The back of a spinning LED ring closes a channel 130 mm outside and 121.6 mm inside, with 0.8 mm walls, whose open edge lies 2.2 mm behind the axle's plane. The channel has twelve 1.0 mm screw pilots at 63.7 mm radius: 6.4° either side of each axle end, and at 45.0, 83.6, 122.1 and 160.7° from the right-hand end, clockwise as seen from the back, repeated half a turn on. The 3.0 mm axle ends lie half sunk in its sockets, from 48.5 mm outward, and each takes a 1.2 mm screw at 55.3 mm. Behind the axle's plane the channel's inner wall has a gap 5.0 mm wide at each socket. A spring contact 2.4 mm wide must be kept pressed on each axle end. Propellers sweep to 58.7 mm from the centre but only 47 mm along the axle. Users need a hold to turn the ring by hand. It spins at 600 rpm, takes a finger's 2 N at the rim, and 60,000 are made yearly.

Bolting a flat ring to the channel makes the closed section stiff, so 0.8 mm of polypropylene is enough, and it gives in a crash. Eight short lips reach 0.6 into the channel with 0.1 of play and centre the cover before the screws go in.

Two caps close the axle sockets. A groove in each takes the spring contact, and its floor presses the contact on the axle as the screws draw down. That floor is only 0.8 thick where the axle's screw passes. Half of 2 N at the rim makes 65 N mm, or 25 N on the hole's edge and 26 MPa, close to what the plastic stands, so this is the place to test.

For the fingers, two arcs of wall stand 3.3 mm out of the back, opposite each other for balance. Their inward tabs stay more than 49 mm out along the axle, clear of the blades.

The part in build123d (millimetres):

```python
"""Hoop cover."""

from functools import cache
from math import cos, radians, sin
from build123d import *

DRAFT = 0.75
PLAY = 0.1
SOCKET_SCREW_X = 55.3
HOOP_R = 65.0
HOOP_INNER_R = 60.8
HOOP_BACK = -3.0
HOOP_WALL = 0.8
HOOP_SEAM = HOOP_BACK + HOOP_WALL
HOOP_LEAN = 0.08  # draft over the channel's depth
SOCKET_X, SOCKET_W, SOCKET_BACK, CRADLE_D = 48.6, 4.8, -3.0, 3.06
GRIP_ANGLE, GRIP_SPAN, GRIP_R, GRIP_Z, TAB_R, TAB_W = 28.5, 21, 60.0, -6.3, 57.0, 2.9
LED_PLACES = 28
LED_PITCH = 360 / LED_PLACES
STRIP_R = HOOP_INNER_R + HOOP_WALL + HOOP_LEAN
STRIP_T = 0.2
CONTACT_W = 2.4
CONTACT_T = 0.1
CONTACT_R = 0.3
CONTACT_FOOT = 3.6
CONTACT_LEAF = 3.6
CONTACT_SLOPE = 9.5
RIM_SCREW_R = 63.7
LIP_ANGLES = [place * LED_PITCH for place in (2, 5, 8, 11)]
RIM_SCREW_ANGLES = [(place + 0.5) * LED_PITCH + half for half in (0, 180) for place in (0, 3, 6, 9, 12, 13)]
CONTACT_BEND = CONTACT_R + CONTACT_T / 2
CONTACT_X = STRIP_R - CONTACT_T / 2 - CONTACT_BEND * (1 + sin(radians(CONTACT_SLOPE))) - CONTACT_FOOT * cos(radians(CONTACT_SLOPE))  # where the spring contact's bend touches the axle
CLEAR_D = 1.4


def block(x0, x1, y0, y1, z0, z1, corner=0, draft=0):
    """A block that has its sizes at z0 and narrows by the draft toward z1."""
    with BuildPart() as part:
        with BuildSketch(Plane(((x0 + x1) / 2, (y0 + y1) / 2, z0), x_dir=(1, 0, 0), z_dir=(0, 0, z1 - z0))):
            if corner:
                RectangleRounded(abs(x1 - x0), abs(y1 - y0), corner)
            else:
                Rectangle(abs(x1 - x0), abs(y1 - y0))
        extrude(amount=abs(z1 - z0), taper=draft)
    return part.part


def turned(*points):
    """A round body about z, from the radii and heights of its outline."""
    with BuildPart() as part:
        with BuildSketch(Plane.XZ):
            Polygon((0, points[0][1]), *points, (0, points[-1][1]), align=None)
        revolve(axis=Axis.Z)
    return part.part


def rod(radius, z0, z1):
    return turned((radius, z0), (radius, z1))


def sector(r0, r1, z0, z1, middle, span):
    with BuildPart() as part:
        with BuildSketch(Plane.XZ.rotated((0, 0, middle - span / 2))):
            Polygon((r0, z0), (r1, z0), (r1, z1), (r0, z1), align=None)
        revolve(axis=Axis.Z, revolution_arc=span)
    return part.part


def cradle():
    return Plane.YZ * rod(CRADLE_D / 2, SOCKET_X - 1, STRIP_R + STRIP_T)


def contact_groove():
    return block(CONTACT_X - CONTACT_LEAF - 0.5, STRIP_R, -CONTACT_W / 2 - PLAY, CONTACT_W / 2 + PLAY, HOOP_SEAM, 0, draft=-DRAFT)


def rim_screw_places():
    return [Rot(0, 0, angle) * Pos(RIM_SCREW_R, 0, 0) for angle in RIM_SCREW_ANGLES]


@cache
def make_hoop_cover():
    with BuildPart() as end:
        # Cap of a socket
        with BuildSketch(Plane.YZ.offset(SOCKET_X + 1)) as section:
            with Locations((0, -0.03)):
                Rectangle(SOCKET_W, -SOCKET_BACK - 0.03, align=(Align.CENTER, Align.MAX))
            fillet(section.vertices().group_by(Axis.Y)[0], 1.2)
        extrude(amount=HOOP_INNER_R + HOOP_WALL - PLAY - SOCKET_X - 1)
        add(cradle(), mode=Mode.SUBTRACT)
        add(contact_groove(), mode=Mode.SUBTRACT)
        with Locations((SOCKET_SCREW_X, 0)):
            Hole(CLEAR_D / 2)
        # Finger grip with its tab
        add(sector(GRIP_R, HOOP_INNER_R + 0.3, HOOP_BACK, HOOP_SEAM - PLAY, GRIP_ANGLE, GRIP_SPAN))
        with BuildSketch(Plane.XZ.rotated((0, 0, GRIP_ANGLE - GRIP_SPAN / 2))):
            Polygon((GRIP_R, HOOP_BACK), (GRIP_R + 0.05, GRIP_Z), (GRIP_R + HOOP_WALL, GRIP_Z), (GRIP_R + HOOP_WALL + 0.05, HOOP_BACK), align=None)
        revolve(axis=Axis.Z, revolution_arc=GRIP_SPAN)
        add(Rot(0, 0, GRIP_ANGLE) * block(TAB_R, GRIP_R + 0.3, -TAB_W / 2, TAB_W / 2, HOOP_SEAM - PLAY, HOOP_BACK - 0.4))
    with BuildPart() as cover:
        with BuildSketch(Plane.XZ.rotated((0, 0, 90))) as section:
            Polygon((HOOP_INNER_R, HOOP_BACK), (HOOP_R, HOOP_BACK), (HOOP_R, HOOP_SEAM), (HOOP_INNER_R, HOOP_SEAM), align=None)
            chamfer(section.vertices().group_by(Axis.Y)[0].sort_by(Axis.X)[-1], 0.15)
        revolve(axis=Axis.Z)
        with PolarLocations(0, 2):
            add(end.part)
        # Lips that centre the cover in the channel
        lip = HOOP_R - HOOP_WALL - PLAY
        with PolarLocations(0, 2):
            for angle in LIP_ANGLES:
                add(sector(lip - 0.7, lip, HOOP_SEAM, HOOP_SEAM + 0.6, angle, LED_PITCH))
        with Locations(*rim_screw_places()):
            add(rod(CLEAR_D / 2, HOOP_BACK, HOOP_SEAM), mode=Mode.SUBTRACT)
    return cover.part


result = make_hoop_cover()
```
